A thin steel spoon carries a rod of tobacco into a paper tube. This piece lies in the spoon's tail, pushes the rod's end and joins the spoon to the carriage below. 50,000 a year.

Datum: on the spoon's axis, midway between the two fixing screws; forward is the way it pushes; mm.
- Spoon: a half-round trough, 3.1 inside radius, open to the right as one looks forward. Its upper half runs to 8.5 behind the datum; its lower half stops 11.5 ahead of it. Behind that, a flat tab, 0.3 thick, hangs from the closed side.
- The pressing chamber ends 29 forward of the datum; at rest the pusher must stay just outside it.
- It then travels 90 forward. Its front goes through the nozzle's 7.4 bore, whose flared mouth starts 102 forward of the datum at rest; anything wider must stop short of that.
- Below is a floor, top face 3.7 under the axis, with a slot, 2.7 wide at its narrowest, that tab and pusher share.
- Screws: 2.2, crosswise, 6 either side of the datum and 9 below the axis. The carriage's shelf is 11.5 below.
- Push: 50 N.

It slides close to metal and touches tobacco, so I mould it in acetal, which runs dry.

The body is a 6.2 mm round bar that fills the spoon's trough. Its front face is 28.8 mm ahead of the datum, 0.2 mm outside the chamber. On that face 50 N is 1.7 MPa.

A fin goes down through the slot to the carriage's shelf. It is 2.2 mm thick; with the 0.3 mm tab that makes 2.5 mm in a 2.7 mm slot. The fin is 19 mm long, so both screws pass through it. The push acts 9 mm above them, which adds 50 × 9 / 12 = 38 N up or down to the 25 N along each, about 45 N in all.

A pocket 2.8 mm wide hollows the bar from the side the spoon covers. It leaves walls near 2 mm, which keeps sink marks and warping down, and tobacco meets only the closed front.

The part in CadQuery (millimetres):

```python
"""Pusher."""

from math import asin, cos, degrees, radians, sin, sqrt
import cadquery as cq

MID = -11  # middle of the pressing chamber
AXIS_Z = 71
CHAMBER_L = 73
CHAMBER_H = 7.4
RIGHT = MID + CHAMBER_L / 2
FLOOR = AXIS_Z - CHAMBER_H / 2
LINK_L = 27
PLAY = 0.2
PIVOT = (-16, 43)
MOTOR = (-16, 11)
THROW = 18
ARM_L = 80
ARM_T = 2
ARM_Z = 57.5
ARM_SWING = degrees(asin(THROW / (PIVOT[1] - MOTOR[1])))
SPOON_STROKE = 2 * ARM_L * sin(radians(ARM_SWING))  # takes the pusher past the end of the nozzle's closed bore
ARM_TIP, CARRIAGE_Y = (PIVOT[0] + SPOON_STROKE / 2, PIVOT[1] - ARM_L * cos(radians(ARM_SWING))), -32
CARRIAGE_X = ARM_TIP[0] + sqrt(LINK_L**2 - (ARM_TIP[1] - CARRIAGE_Y) ** 2)
SPOON_R = 3.1
SPOON_HOLE = 2.3
PUSHER = RIGHT + 0.2 - CARRIAGE_X
FIN, TAIL, FIN_BACK, FIN_LOW = -10.5, 8.5, -0.9, ARM_Z + ARM_T - AXIS_Z
SPOON_SCREWS = [(x, -9) for x in (-6, 6)]


def pusher_pocket():
    x0, x1 = PUSHER + 2, TAIL - 2
    outline = cq.Sketch().rect(2.8, x1 - x0).vertices().fillet(1)
    return (
        cq.Workplane("ZX", origin=((x0 + x1) / 2, -SPOON_R, 0))
        .placeSketch(outline)
        .extrude(SPOON_R + 1.2, taper=2)
    )


def make_pusher():
    """Lies in the spoon's tail; its fin goes down through the floor's slot. Forward is -X, up is +Z."""
    rod = cq.Workplane("YZ", origin=(PUSHER, 0, 0)).circle(SPOON_R).extrude(TAIL - PUSHER)
    low = FLOOR + PLAY - AXIS_Z
    fin = (
        cq.Workplane("YZ", origin=(FIN, 0, 0))
        .polyline(
            [
                (-SPOON_R, 0),
                (-SPOON_R, FIN_LOW),
                (FIN_BACK, FIN_LOW),
                (FIN_BACK, low),
                (0, low),
                (0, 0),
            ]
        )
        .close()
        .extrude(TAIL - FIN)
    )
    screws = cq.Workplane("XZ").pushPoints(SPOON_SCREWS).circle(SPOON_HOLE / 2).extrude(5, both=True)
    return rod.union(fin).cut(pusher_pocket()).cut(screws)


result = make_pusher()
```
